Pressed from the back of a prosthetic wrist, this piece frees the bend; let go, it locks it against 5 N m. Measure from the pivot axis, with y toward the palm. The rotator is 12.6 mm wide, with a rim of 10.5 mm radius and a heel of 11.7 mm. Its slots, 1.54 mm wide and 30° apart, face the palm side one at a time, 3.5 mm below the pivot, and end at y = 7.2. The piece slides in a channel 18 mm wide, between a floor 8 mm below the pivot and a cover 6.44 mm below it. The cover's opening is 16.2 mm wide on the palm side, and its bore is 31.9 mm. The wrist's round body has a radius of 17.5 mm. A 3.2 mm spring, 10.1 mm below the pivot, pushes toward the back with 5 N and has its outer end at y = −21.7. Hands, sweat and drips touch it. The need is 200 a year.

The locking edge is small and heavily loaded, and a thumb presses the other end, so the piece is milled from 420 stainless steel and hardened.

A 1.5 mm plate surrounds the rotator with a window 14 mm wide, 0.7 mm clear on each side. At its palm end a raised nose, 1.5 mm thick, reaches back into the slot by about 2 mm. At 5 N m it bears 5000 / 8.9 = 560 N, which bends its 2.3 mm overhang to about 100 MPa.

The nose is 12.6 mm wide at its edge, as wide as the rotator. It flares at 45° to 15.6 mm, so that its cheeks stand on the side rails. The feet of those cheeks are the weak spot, at an estimated 520 MPa; to be tested. Bevels of 0.35 mm help it find a slot.

The push plate is 17.8 × 10 mm and crowned to 3 mm. It stands 3.2 mm off the wrist, which is enough to clear the slot and then stops the stroke. It has a 1 mm pocket for the spring, and two countersunk 2 mm holes. A bare thumb laps over its front edges, which would cut into it if they were left sharp, so they are rounded to 0.5 mm before the piece is hardened.

CAD program (CadQuery, mm):

```python
"""Lock slider, in its locked place. The wrist's pivot axis runs along x at y = 0, z = 35.5; y points toward the palm, z toward the fingertips."""

import math
import cadquery as cq

WRIST_Z = 35.5
WRIST_D = 35
BASE_PAD_D = 31.8
CHANNEL_Z = 27.5
SLIDER_T = 1.5
ROTATOR_HALF = 6.3
SLIDER_HALF, SLIDER_WINDOW, LOCK_TRAVEL = 8.9, (7, -12), 3.2
LOCK_EDGE, LOCK_SLOT_V, BLOCK_FRONT, NOSE_HALF = 7.5, -3.5, 9.8, ROTATOR_HALF  # the slider's raised nose meets the rotator nearly square to its rim
BLOCK_HALF = 7.8
PUSH_Y, PUSH_CROWN, PUSH_LAND, PUSH_BOTTOM, PUSH_HOLES, PUSH_HOLE_Z, PUSH_SINK_D = -WRIST_D / 2 - LOCK_TRAVEL, 3, 0.4, 19, 10, 23.6, 2.7
PUSH_ROUND = 0.5  # a bare thumb laps over the push plate's front edges
LOCK_SPRING = dict(wire=0.5, outer=3.2, active_coils=11, free_length=13.3, fitted_length=11.3)  # 5 N on the push plate
LOCK_SPRING_Z, LOCK_BORE_D, LOCK_SEAT_Y = 25.4, LOCK_SPRING["outer"] + 0.1, PUSH_Y - 1
NOSE_LEAD = 0.35  # the nose's bevels find a slot from two degrees off
NOSE_Z = [WRIST_Z + LOCK_SLOT_V + side * SLIDER_T / 2 for side in (-1, 1)]


def push_face():
    """Centre and radius of the push plate's crown."""
    r = (SLIDER_HALF ** 2 + (PUSH_CROWN - 1.4) ** 2) / (2 * (PUSH_CROWN - 1.4))
    return PUSH_Y - PUSH_CROWN + r, r


def push_holes():
    """Where each of the two holes leaves the crown."""
    y, r = push_face()
    return [(x, round(y - math.sqrt(r * r - x * x), 2), PUSH_HOLE_Z) for x in (-PUSH_HOLES / 2, PUSH_HOLES / 2)]


top, (half, back) = CHANNEL_Z + SLIDER_T, SLIDER_WINDOW

# The slider's far end is an arc, which stays inside the cover ring when it is pushed in.
reach_r = BASE_PAD_D / 2 - 0.1
reach_y = math.sqrt(reach_r ** 2 - SLIDER_HALF ** 2) - LOCK_TRAVEL
crown_y = PUSH_Y - 1.4

# Slide and push plate
body = (
    cq.Workplane("XY", origin=(0, 0, PUSH_BOTTOM))
    .moveTo(-SLIDER_HALF, crown_y)
    .threePointArc((0, PUSH_Y - PUSH_CROWN), (SLIDER_HALF, crown_y))
    .lineTo(SLIDER_HALF, reach_y)
    .threePointArc((0, reach_r - LOCK_TRAVEL), (-SLIDER_HALF, reach_y))
    .close()
    .extrude(top - PUSH_BOTTOM)
)
under = cq.Workplane("XY", origin=(0, PUSH_Y, PUSH_BOTTOM)).box(
    2 * WRIST_D, WRIST_D - PUSH_Y, CHANNEL_Z - PUSH_BOTTOM, centered=(True, False, False)
)
body = body.cut(under)

# Raised nose
corner = BLOCK_HALF - NOSE_HALF
reach = cq.Workplane("XY", origin=(0, -LOCK_TRAVEL, top)).circle(reach_r).extrude(NOSE_Z[1] - top)
nose = (
    cq.Workplane("XY", origin=(0, 0, top))
    .polyline([
        (-NOSE_HALF, LOCK_EDGE),
        (NOSE_HALF, LOCK_EDGE),
        (BLOCK_HALF, LOCK_EDGE + corner),
        (BLOCK_HALF, WRIST_D),
        (-BLOCK_HALF, WRIST_D),
        (-BLOCK_HALF, LOCK_EDGE + corner),
    ])
    .close()
    .extrude(NOSE_Z[1] - top)
    .intersect(reach)
    .edges("|Z").edges(">Y").fillet(1.5)
)
body = body.union(nose)

# Window, running on under the nose
window = (
    cq.Workplane("XY", origin=(0, back, CHANNEL_Z))
    .box(2 * half, BLOCK_FRONT - back, NOSE_Z[0] - CHANNEL_Z, centered=(True, False, False))
    .edges("|Z").fillet(1)
)
body = body.cut(window)
body = body.edges("|X").filter(lambda e: abs(e.Center().y - LOCK_EDGE) < 0.01).chamfer(NOSE_LEAD)

# Push plate's sloping top and rounded front
slope = (
    cq.Workplane("YZ")
    .polyline([(PUSH_Y - PUSH_LAND, top), (PUSH_Y - PUSH_LAND - 4, top), (PUSH_Y - PUSH_LAND - 4, top - 4)])
    .close()
    .extrude(WRIST_D, both=True)
)
body = body.cut(slope)
body = body.edges().filter(lambda e: e.Center().y < PUSH_Y - PUSH_LAND - 0.1).fillet(PUSH_ROUND)

# Countersunk holes through the crown
for hole in push_holes():
    sink = (
        cq.Workplane("XY", origin=hole)
        .polyline([
            (0, -0.5),
            ((PUSH_SINK_D + 1) / 2, -0.5),
            (1, PUSH_SINK_D / 2 - 1),
            (1, PUSH_CROWN),
            (0, PUSH_CROWN),
        ])
        .close()
        .revolve(360, (0, 0, 0), (0, 1, 0))
    )
    body = body.cut(sink)

# Spring seat
seat = (
    cq.Workplane("XZ", origin=(0, PUSH_Y, LOCK_SPRING_Z))
    .circle(LOCK_BORE_D / 2)
    .extrude(PUSH_Y - LOCK_SEAT_Y)
)
result = body.cut(seat)
```
